- Holds a sensing magnet on the end of a small spindle. Each joint has two: one on the motor's shaft, one on a counting wheel.
- Distances run from the spindle's shoulder.
- Spindle: a stub 1.96 mm across and 1.5 mm long.
- Shoulder: on one spindle a 3 mm stem, on the other a bearing's inner ring, 4.5 mm across. A fixed lip with a 6.8 mm opening surrounds that one up to 0.7 mm.
- Magnet: disc, 6 × 1.5 mm, magnetised across its diameter. Its face must stand at 3.2 mm.
- Sensor chips: at 3.9 and 4.2 mm.
- During assembly a plate with a 13 mm hole passes the motor's cup 2.4 mm off centre.
- Up to 1,944 rpm.
- 3,000 a year.

Steel would draw the field away from the sensor, so the cup is brass, which also turns quickly at 3,000 a year.

One shape serves both spindles. A nose 4.2 mm across and 1 mm long stands on the shoulder. It stays within the bearing's inner ring and carries the wider body past the fixed lip with 0.3 mm to spare. The body is 7.6 mm across, so 2.7 mm remains all round in the 13 mm hole, enough for the plate's 2.4 mm offset.

A 2 mm hole takes the stub. The magnet's seat is 6.04 mm across, with room for adhesive, and its floor lies at 1.7 mm. The stub ends 0.2 mm below that floor, so it cannot lift the magnet. The cup is 3 mm long and the magnet stands 0.2 mm out of it, so the magnet is what faces the chip.

CAD program (build123d, mm):

```python
"""Magnet cup."""

from math import hypot
from build123d import *

BOND = 0.04
STUB_D = 2
CUP_D, CUP_NOSE_D, CUP_NOSE_L, CUP_FLOOR, CUP_L = 7.6, 4.2, 1, 1.7, 3
DISC_D = 6
CUP_OUTSIDE = [(CUP_D, CUP_L), (CUP_D, CUP_NOSE_L), (CUP_NOSE_D, CUP_NOSE_L), (CUP_NOSE_D, 0)]
CUP_BORE = [(DISC_D + BOND, CUP_L, 0.2), (DISC_D + BOND, CUP_FLOOR), (STUB_D, CUP_FLOOR), (STUB_D, 0)]


def chamfered(outline):
    """The corners (diameter, z) of a closed turned outline, with its chamfers worked in."""
    corners = []
    for k, (d, z, *chamfer_) in enumerate(outline):
        if not chamfer_:
            corners.append((d, z))
            continue
        for d2, z2, *_ in (outline[k - 1], outline[(k + 1) % len(outline)]):
            share = chamfer_[0] / hypot((d2 - d) / 2, z2 - z)
            corners.append((d + (d2 - d) * share, z + (z2 - z) * share))
    return corners


def half_section(outline):
    with BuildSketch(Plane.XZ) as sketch:
        Polygon(*[(d / 2, z) for d, z in chamfered(outline)], align=None)
    return sketch.sketch


with BuildPart() as cup:
    revolve(half_section(CUP_OUTSIDE + CUP_BORE[::-1]), Axis.Z)

result = cup.part
```
